This housing is a robot's elbow: it holds a drive and carries the forearm tube. Datum is the drive's axis, from the open mouth at z = 0. The drive enters there with a 147 mm flange that seats at z = 27, a 121.8 mm pilot behind it, twelve M5 screws on a 132 mm circle reaching 9 mm past the seat, and, on the same circle midway between two of them on the tube's side, a 4 mm dowel reaching 3.5 mm. Its circuit board, 112 mm across, ends at z = 150.5. A 156 mm cap closes the far end on a plane that crosses the axis at z = 168 and rises 10° toward the tube; its three M4 screws lie 71.8 mm out at 60, 180 and 300° from the tube. The tube's axis crosses at z = 105; its end, 120 mm out, has a 78 mm bore, six M5 holes and a 4 mm pin hole, 13 mm in; the pin hole is on the cap's side, and the M5 holes are evenly spaced, the nearest 30° to each side of it. Cable and hose pass through. Peak torque 484 N m; 150 a year.

A barrel with a side branch, hollow throughout, suits a sand casting with cores. I use A356; 150 a year doesn't justify a metal die. The three openings are milled and the holes drilled in a jig.

The barrel is 156 mm outside, as the cap, with 5 mm walls. The mouth is bored to 147.4 mm, which leaves 4.3 mm round the drive's flange, then steps to a 122 mm bore. The ring behind that step is thick enough for twelve M5 threads, 10.6 mm deep. Three lugs inside the far rim take the cap's screws.

The branch tapers from 138 mm on the drive's axis, about 121 mm where it leaves the barrel, to 96 mm, and blends into the barrel with an 8 mm radius. It ends in a spigot 77.8 mm in diameter and 26 mm long, which leaves 0.1 mm all round for adhesive in the tube. Its 58 mm bore passes cable and hose, and its 9.9 mm wall holds the M5 threads. Through those holes, 484 N m gives about 18 MPa.

The part in build123d (millimetres):

```python
"""Medium shell."""

import math
from functools import cache
from typing import NamedTuple
from build123d import *

UP = (Align.CENTER, Align.CENTER, Align.MIN)
FLIP = Rot(180, 0, 0)
PITCH = {3: 0.5, 4: 0.7, 5: 0.8, 6: 1, 8: 1.25, 10: 1.5, 12: 1.75}
CLEARANCE = {3: 3.4, 4: 4.5, 5: 5.5, 6: 6.6, 8: 9, 10: 11, 12: 13.5}
SUNK_HEAD, SUNK_BY = 2.24, 0.3  # ISO 10642: head over thread; its depth under the crown of a round wall
LEAD = 0.5  # lead-in chamfer
DOWEL_SLIP = 0.05  # what goes on over two pressed dowels is reamed so much wider, with a stock oversize reamer
TUBE_BOND = 0.2
SEAM_TILT = 10  # the caps sit on a slant, low on the side away from the branch
OUTPUT_Z = -3  # the reducer's output face, from the shell's mouth
SEAT_DOWEL_IN = 3.5  # the dowel of the reducer's case reaches so far into the shell
CAP_FLOOR = 4
POST_ANGLES = (60, 180, 300)
STEADY_Z = 12
ROOF_Z = 20.5
PAD_GAP = 0.85
BUSH_H = 3


class Plug(NamedTuple):
    """A keyed plug on top of a drive board, whose pins pass through it."""

    pitch: float
    height: float  # mated
    relief: tuple  # the room that its pins need under the board: outward, and along
    pegs: tuple = ()  # the holes for its locating pegs, to its maker's drawing: outward, along and diameter


MEGA_FIT_8, MEGA_FIT_6 = Plug(5.7, 24, (15, 26), ((5.62, 11.03, 1.8),)), Plug(5.7, 24, (15, 21), ((5.62, 8.18, 1.8),))
XT30 = Plug(5, 16, (9, 13))


class Tail(NamedTuple):
    """What sits behind a motor: rear bearing, brake, encoders, board carrier and drive board."""

    bearing: tuple  # bore, outside, width
    spring: tuple  # its wave washer: bore, outside, sheet, fitted height
    brake_seat: float
    ring_seat: float
    bore: float
    tube: tuple  # output shaft: outside, wall
    steady: tuple  # its bearing: bore, outside, width
    nut: tuple  # pitch, across flats, height
    brake_d: float
    brake_h: float
    brake_pcd: float
    brake_watts: float
    brake_screw: int  # long enough for two diameters of thread in the housing
    ring_d: float
    screw: int
    cup: tuple  # board carrier: outside, bore
    cup_screw: tuple
    cup_screw_r: float
    board_d: float
    board_hole: float
    board_screw_r: float
    boss_d: float  # the carrier's three bosses, on which the board is screwed down
    plug_r: float
    plugs: tuple  # the harness's: angle and kind
    harness_d: float
    lanes: tuple  # the harness's bundles lie side by side
    motor_plug: Plug
    motor_plug_r: float
    wire_r: float  # the motor has two wires a phase, which pass the housing in one hole
    wire_d: float
    wire_pitch: float
    wire_way: float
    slot: float  # in the carrier's wall, for the leads of motor and brake


BIG_TAIL = Tail(
    bearing=(35, 47, 7), spring=(39.2, 46.6, 0.6, 2.2), brake_seat=34, ring_seat=33, bore=29, tube=(27, 3), steady=(25, 37, 7), nut=(1.5, 28, 4),
    brake_d=80, brake_h=22, brake_pcd=68, brake_watts=12, brake_screw=30, ring_d=50, screw=4, cup=(108, 102), cup_screw=(5, 50), cup_screw_r=45,
    board_d=112, board_hole=35, board_screw_r=48, boss_d=8, plug_r=43, plugs=((204, MEGA_FIT_8), (268, MEGA_FIT_8), (332, XT30)), harness_d=6.5, lanes=(-3.3, 3.3),
    motor_plug=MEGA_FIT_6, motor_plug_r=37, wire_r=44.3, wire_d=2.6, wire_pitch=7.2, wire_way=5.5, slot=32)


class Joint:
    """One size of joint. z runs from the shell's mouth to its cap, x toward its branch."""

    def __init__(self, **sizes):
        vars(self).update(sizes)
        self.seat = OUTPUT_Z + self.out_z  # where the reducer's flange bears
        self.shell_seat = self.seat + self.housing_flange
        self.input = self.seat + self.input_z
        self.stack_z = self.input + 2
        self.carrier = self.input + self.stack + 6  # the rotor screws bear here
        self.wall_z = self.carrier + 6
        self.back = self.wall_z + 12
        self.brake_top = self.back + self.tail.brake_h
        self.nut_z = self.brake_top + STEADY_Z + self.tail.steady[2]
        self.shaft_end = self.nut_z + self.tail.nut[2] + BUSH_H + 0.5
        self.roof = self.brake_top + ROOF_Z
        self.board = self.roof + PAD_GAP
        self.web = OUTPUT_Z - self.hub_web
        self.out_pin_angle = 180 / self.out_n
        self.cap_screw_len = 2 * self.cap_screw + CAP_FLOOR


MEDIUM = Joint(
    name="Medium", barrel=156, wall=5, cap_h=40, cap_r=18, cap_screw=4, tail=BIG_TAIL, brake_nm=3,
    size=32, ratio=160, speed=120, nominal=178, rated=281, peak=484, flange=147, flange_t=11, pcd=132, bolt=(5, 25), body=115, nose=115, depth=32.5, out_z=25, bore=36, shaft=44,
    out_d=97, out_pcd=72, out_n=12, out_bolt=(5, 20), out_pin=(6, 20), input_z=39.5, input_d=54, input_pcd=45, input_bolt=(4, 30),
    stator=100, stack=20, winding=6, gap_d=75, rotor=62, rim=2.5, slots=24, torque=3.1,
    housing_flange=5, seat_pin_len=16, pilot=122, sleeve=108, play=0.16, band=4,
    neck=10, hub_web=13, socket=156, spigot=138, spigot_len=20, spigot_bore=116, radial=(6, 20), radial_n=8, pin=(4, 12), pin_angle=45,
    grams=dict(case=3060, output=900, input=400, stator=595, rotor=224))


class Link(NamedTuple):
    """An arm tube, and the spigots that it is pinned, bonded and screwed onto."""

    d: float
    wall: float
    spigot_len: float
    spigot_bore: float
    radial: tuple
    radial_n: int
    pin: tuple

    @property
    def seat(self):  # bored in both ends
        return self.d - 2 * self.wall + 1

    @property
    def spigot(self):
        return self.seat - TUBE_BOND


FORE_TUBE = Link(85, 4, 26, 58, (5, 12), 6, (4, 12))


class Shell(NamedTuple):
    """A T casting: a barrel with a branch that ends in a socket or, with a link, in a spigot."""

    name: str
    joint: Joint
    branch_at: float
    branch_len: float
    root_d: float
    end_d: float
    blend: float
    seam: float
    link: Link = None
    empty: bool = False  # no drive inside: its mouth is a socket

    @property
    def branch(self):
        return Plane((self.branch_len, 0, self.branch_at), (0, 0, 1), (1, 0, 0)).location


MEDIUM_SHELL = Shell("Medium shell", MEDIUM, 105, 120, 138, 96, 8, 168, FORE_TUBE)


class Drilled(NamedTuple):
    """A hole at a place whose z points out of the metal. kind: plain, tap, ream or sink (for a countersunk screw of size d)."""

    at: Location
    d: float
    depth: float
    kind: str = "plain"
    blind: bool = False


def profile(*points):
    """A half section (r, z), to be revolved about Z."""
    with BuildSketch(Plane.XZ) as sketch:
        Polygon(*points, align=None)
    return sketch.sketch


def turned(*points):
    with BuildPart() as part:
        revolve(profile(*points), Axis.Z)
    return part.part


@cache
def hole_shape(d, depth, kind, blind):
    r = (d - PITCH[d]) / 2 if kind == "tap" else CLEARANCE[d] / 2 if kind == "sink" else d / 2
    if kind == "sink":
        mouth = SUNK_HEAD * d / 2 + SUNK_BY
        side = [(mouth + 0.5, 0.5), (r, r - mouth), (r, -depth)]
    elif kind == "tap" and blind:
        side = [(d / 2, 1), (d / 2, -depth), (r, -depth), (r, -depth - 2 * PITCH[d])]
    else:
        side = [(d / 2, 1), (d / 2, -depth)]
    return turned((0, side[0][1]), *side, (0, side[-1][1] - (0.6 * r if blind else 0)))


def drill(holes):
    add([hole_shape(*h[1:]).moved(h.at) for h in holes], mode=Mode.SUBTRACT)


def circle_of(pcd, n, z=0, start=0):
    """Places on a bolt circle, looking along +z."""
    return [Rot(0, 0, start + 360 * k / n) * Pos(pcd / 2, 0, z) for k in range(n)]


def at_angles(r, angles, z=0):
    return [Rot(0, 0, angle) * Pos(r, 0, z) for angle in angles]


def round_of(d, n, z):
    """Places round a wall, looking outward."""
    return [Rot(0, 0, 360 * (k + 0.5) / n) * Pos(d / 2, 0, z) * Rot(0, 90, 0) for k in range(n)]


def socket_holes(j, at=Location()):
    return [Drilled(at * p, j.radial[0], (j.socket - j.spigot) / 2 + 1, "sink") for p in round_of(j.socket, j.radial_n, -j.spigot_len / 2)]


def socket_dowels(j, z=0):
    """Two dowels in a spigot's shoulder clock the socket and carry its torque."""
    return at_angles((j.spigot + j.pin[0]) / 2 + 2, (j.pin_angle, -j.pin_angle), z)


def dowel_holes(j, at=Location(), socket=False):
    return [Drilled(at * p, j.pin[0] + DOWEL_SLIP * socket, j.pin[1] / 2 + 2 * socket, "ream", True) for p in socket_dowels(j)]


def tube_pin(d, z):
    """The pin that clocks an arm tube on its spigot"""
    return Pos(d / 2, 0, z) * Rot(0, 90, 0)


def spigot_holes(s, at=Location()):
    wall, middle = (s.spigot - s.spigot_bore) / 2 + 1, s.spigot_len / 2
    screws = [Drilled(at * p, s.radial[0], wall, "tap") for p in round_of(s.spigot, s.radial_n, middle)]
    return screws + ([Drilled(at * tube_pin(s.spigot, middle), s.pin[0], wall, "ream")] if isinstance(s, Link) else dowel_holes(s, at))


def cap_screws(j):
    """Where the cap's screws cross the seam, from the seam's middle."""
    r = j.barrel / 2 - j.cap_screw - 2.2
    return [Pos(x := r * math.cos(math.radians(a)), r * math.sin(math.radians(a)), x * math.tan(math.radians(SEAM_TILT))) for a in POST_ANGLES]


def seam_plane(z):
    return Plane(Pos(0, 0, z) * Rot(0, -SEAM_TILT, 0))


def seat_ring_top(s):
    j = s.joint
    return j.spigot_len + 3 if s.empty else j.shell_seat + 2.5 * j.bolt[0] + 4


def shell_bore(s):
    """The small diameter in the shell's mouth."""
    return s.joint.spigot if s.empty else s.joint.pilot


def shell_outside(s, stock=0):
    """The barrel with its branch; stock is left on the faces that are machined."""
    j, slope = s.joint, (s.root_d - s.end_d) / 2 / s.branch_len
    end = [(s.end_d / 2 - slope * stock, stock), (0, stock)]
    if s.link:
        r, tip = s.link.spigot / 2, s.link.spigot_len
        end[1:] = [(r + stock + 0.6, stock), (r + stock, tip + stock), (0, tip + stock)] if stock else [(r, 0), (r, tip - LEAD), (r - LEAD, tip), (0, tip)]
    with BuildPart() as body:
        with Locations(Pos(0, 0, -20) * Rot(0, 0, 180)):
            Cylinder(j.barrel / 2, s.seam + 60, align=UP)
        with Locations(s.branch):
            add(turned((0, -s.branch_len), (s.root_d / 2, -s.branch_len), *end))
        fillet(body.edges().filter_by(GeomType.BSPLINE), s.blend)
        split(bisect_by=Plane.XY.offset(-stock))
        split(bisect_by=seam_plane(s.seam + stock), keep=Keep.BOTTOM)
    return body.part


def shell_room(s, stock=0, past=1):
    """The hollow, which runs past each of the three openings."""
    j, ring, r = s.joint, seat_ring_top(s), s.joint.barrel / 2 - s.joint.wall
    bore, skirt = shell_bore(s) / 2 - stock, j.flange / 2 + 0.2 - stock
    if s.empty:
        mouth = [(bore, -past), (bore, 0)] if stock else [(bore + LEAD, -past), (bore + LEAD, 0), (bore, LEAD)]
    else:
        step = j.shell_seat - stock
        mouth = [(skirt, -past), *([(skirt, step - 3), (skirt - 1, step - 1), (skirt - 3, step), (bore, step)] if stock else [(skirt, step), (bore + LEAD, step), (bore, step + LEAD)])]
    top = s.seam + r * math.tan(math.radians(SEAM_TILT)) + past
    inner = lambda z: s.end_d / 2 - j.wall - z * (s.root_d - s.end_d) / 2 / s.branch_len
    if s.link:
        way = [(inner(-12), -12), (s.link.spigot_bore / 2, -4), (s.link.spigot_bore / 2, s.link.spigot_len + past)]
    else:
        seat, land = j.spigot / 2 - stock, -j.spigot_len - 2
        way = [(inner(0), land - 3), (seat, land + 3 * stock / (inner(0) - j.spigot / 2)), *([(seat, past)] if stock else [(seat, -LEAD), (seat + LEAD, 0), (seat + LEAD, past)])]
    with BuildPart() as room:
        with Locations(s.branch):
            add(turned((0, -s.branch_len), (inner(-s.branch_len), -s.branch_len), *way, (0, way[-1][1])))
        with Locations(Rot(0, 0, 180)):
            Cylinder(j.barrel / 2 + 1, ring + 4, align=UP, mode=Mode.SUBTRACT)
            add(turned((0, -past), *mouth, (bore, ring - 3 * stock / (r - bore - stock)), (r, ring + 3), (r, top), (0, top)))
        lug = j.cap_screw + 1.5
        with Locations(*(Pos(0, 0, s.seam) * at for at in cap_screws(j))):
            add(turned((0, -24), (lug, -16), (lug, 60), (0, 60)), mode=Mode.SUBTRACT)
    return room.part


def seat_dowel(j, z):
    """It is tight in the reducer and clocks it to the shell."""
    return Pos(j.pcd / 2, 0, z)


def shell_seat_holes(s):
    """Those in the mouth."""
    j = s.joint
    if s.empty:
        return dowel_holes(j, FLIP, True)
    deep = j.bolt[1] - j.flange_t - j.housing_flange + 2 * PITCH[j.bolt[0]]
    screws = [Drilled(at * FLIP, j.bolt[0], deep, "tap", True) for at in circle_of(j.pcd, 12, j.shell_seat, 15)]
    return screws + [Drilled(seat_dowel(j, j.shell_seat) * FLIP, j.pin[0], SEAT_DOWEL_IN + 1, "ream", True)]


def shell_branch_holes(s):
    return [] if s.link else dowel_holes(s.joint, s.branch, True)


def shell_side_holes(s):
    j = s.joint
    holes = spigot_holes(s.link, s.branch) if s.link else socket_holes(j, s.branch)
    holes += socket_holes(j, FLIP) if s.empty else []
    return holes + [Drilled(Pos(0, 0, s.seam) * at, j.cap_screw, 2 * j.cap_screw + 1, "tap", True) for at in cap_screws(j)]


s = MEDIUM_SHELL

with BuildPart() as shell:
    add(shell_outside(s))
    add(shell_room(s), mode=Mode.SUBTRACT)
    drill(shell_seat_holes(s) + shell_branch_holes(s) + shell_side_holes(s))

result = shell.part
```
